Two overlay doors meet in the middle of a cabinet opening 770 mm high. They need something there to seal on and lock to, but it must come out so that full-width shelves can pass.

- Sealing face: within 0.5 mm of the front panel's face. The doors' sponge gaskets, 10 mm wide, press on it 17 mm to each side of the centreline.
- Mounting: a lug at each end, 38 mm wide and 4.8 mm thick, its front 1.2 mm behind the panel's face. It has two M4 threads 14 mm apart, 12 mm inside the opening's edge.
- A sponge seal fills a 3 mm joint at each end.
- Locking: from each side a cam reaches in to 18 mm from the centreline, 34 mm above mid-height. It slides in 17.7 mm behind the panel's face and pushes forward with 51 N.
- Removed with hand tools; no gas may pass.
- 600 a year.

Two locked doors push the middle of this post forward with 102 N over a span of 746 mm, and it must stay straight enough to seal. That is 19 N·m. A flat strip would bend far too much, so I fold a channel 60 mm wide and 18 mm deep with 10 mm lips turned inward. Its second moment is about 7,100 mm⁴: it bows 0.6 mm at most and sees some 30 MPa.

The lips also give the cams a smooth face to slide on instead of a sheet edge. They leave 40 mm between them, so the post passes over the 38 mm lugs from the front.

The sheet is 304, 1.52 mm thick, laser-cut and folded. Resting on the lugs, its face stands 0.3 mm ahead of the panel, within the limit. The 60 mm width keeps both gaskets on the flat, clear of the bends.

It is 764 mm long, which leaves the 3 mm joints. Four 4.8 mm holes take M4 screws; nylon washers under their heads keep the gas in.

The model, in OpenSCAD:

```openscad
// Centre post. Seals the meeting edges and takes the cams; it unscrews to let the shelves out.
// Drawn lying on its sealing face, z = 0, with its length along y; the panel's face is at z = 0.3.

$fn = 96;

OPENING_H = 770;
POST_W = 60;
POST_D = 18;
POST_T = 1.52;
LIP = 10;
POST_GAP = 3;
POST_SCREW = 12;
POST_SCREWS = 14;

eps = 0.01;


// A rectangle with rounded corners, standing on the x axis.
module rounded(width, depth, r) {
    translate([0, depth / 2])
        offset(r = r)
            square([width - 2 * r, depth - 2 * r], center = true);
}


// A channel on its back, its lips turned inward; the bends have the inner radius t.
module channel(width, depth, lip, t) {
    difference() {
        rounded(width, depth, 2 * t);
        translate([0, t])
            rounded(width - 2 * t, depth - 2 * t, t);
        translate([lip - width / 2, depth - t - eps])
            square([width - 2 * lip, t + 2 * eps]);
    }
}


difference() {
    rotate([90, 0, 0])
        linear_extrude(height = OPENING_H - 2 * POST_GAP, center = true)
            channel(POST_W, POST_D, LIP, POST_T);
    for (x = [-1, 1] * POST_SCREWS / 2, y = [-1, 1] * (OPENING_H / 2 - POST_SCREW))
        translate([x, y, -eps])
            cylinder(r = 4.8 / 2, h = POST_T + 2 * eps);
}
```
